- Surrounds a spinning rotor, holds broken pieces (75 J at 3,000 rpm) and keeps up to 40 ml of spilt sample off the electrics beneath.
- Datum, mm: rotor axis; z=0 on four fixed posts at (±53,±53), 6.4 across, for 2.9 screws.
- Motor: 57 across, rises through the middle to z=38 and sways about 1.
- Rotor: radius 78 from z=10.5 up; disc of radius 81 at z=118 to 126, swaying 4.
- Case collar above: lip of outer radius 87.15, hanging down to z=124.4. Behind it a foam ring 2.5 wide has its lower face at z=126.8 and should be pressed by about 1.2.
- A fixed ring of radius 88.9 surrounds the top, up to z=126.4.
- Other parts lie below z=−9, the motor's leads below z=−7.
- Wiped with 70% alcohol. 3,000 a year.

Broken pieces call for toughness and a spill calls for a seamless wall, so the bowl is one PC-ABS moulding, 2.2 thick. Whether it holds 75 J is still to be tested.

It is fed through the floor all round the motor's hole, so the melt climbs the wall in one front. The wall leans out by 1.1° to leave the mould and reaches 88.6 radius, 0.3 inside the fixed ring.

At the top the wall thins to about 1.2 to pass behind the collar's lip. Its edge ends at z=128, 1.2 into the foam, and is bevelled outside to find its way in.

Round the motor, 4 clear of it, a dam stands 6.8 above the floor. The screw seats stand 4 above the floor. Spread over the floor, 40 ml is 2.3 deep, below both. There is no drain, so the bowl is wiped in place.

The model, in CadQuery:

```python
"""Guard bowl. Its z=0 is the underside, 4 below the brief's datum.

DRIP_Z, GUARD_Z and GUARD_TOP are heights above the bench, which lies 49 below that datum.
"""

import math
import cadquery as cq

DRAFT = 0.6
DEEP_DRAFT = 1.1
DRIP_Z = 173.4
DRIP_R = 87.15
GUARD_POST, GUARD_Z, GUARD_TOP, GUARD_R, GUARD_T, GUARD_SEAT, GUARD_LEAD, DAM_H = 53, 45, 177, 88.6, 2.2, 4, 1.5, 9
MOTOR_D = 57
CLEAR = 3.2
BOSS = 6.4


def tan(degrees):
    return math.tan(math.radians(degrees))


def posts(d, root, tip, draft=DRAFT):
    """Four round posts or core pins along z, d across at the tip and wider toward the root."""
    pin = cq.Solid.makeCone(d / 2 + (tip - root) * tan(draft), d / 2, tip - root, cq.Vector(0, 0, root))
    return (
        cq.Workplane("XY")
        .rarray(2 * GUARD_POST, 2 * GUARD_POST, 2, 2)
        .eachpoint(lambda loc: pin.moved(loc), True)
    )


# Built from its underside. Its rim stands behind the collar's lip and presses into the gasket
high, step, dam_r = GUARD_TOP - GUARD_Z, DRIP_Z - 1 - GUARD_Z, MOTOR_D / 2 + 4
outer = lambda z: GUARD_R - (high - GUARD_LEAD - z) * tan(DEEP_DRAFT)
section = (
    cq.Sketch()
    .polygon([
        (dam_r, 0),
        (outer(0), 0),
        (GUARD_R, high - GUARD_LEAD),
        (GUARD_R - 0.7, high),
        (DRIP_R + 0.3, high),
        (DRIP_R + 0.2, step),
        (outer(step) - GUARD_T, step - 1),
        (outer(0) - GUARD_T, GUARD_T),
        (dam_r + GUARD_T, GUARD_T),
        (dam_r + GUARD_T - 0.15, DAM_H),
        (dam_r + 0.15, DAM_H),
        (dam_r, 0),
    ])
    .vertices(cq.selectors.NearestToPointSelector((outer(0) - GUARD_T, GUARD_T, 0)))
    .fillet(2)
    .reset()
    .vertices(cq.selectors.NearestToPointSelector((outer(0), 0, 0)))
    .fillet(2 + GUARD_T)
    .reset()
)
bowl = (
    cq.Workplane("XZ")
    .placeSketch(section)
    .revolve(360, (0, 0, 0), (0, 1, 0))
    .union(posts(BOSS + 1 + 2 * GUARD_T, 1, GUARD_SEAT + GUARD_T, 3))  # the screws stand above what is spilt
    .cut(posts(BOSS + 1, 0, GUARD_SEAT, 3))
    .cut(posts(CLEAR, 0, GUARD_SEAT + GUARD_T))
)

result = bowl
```
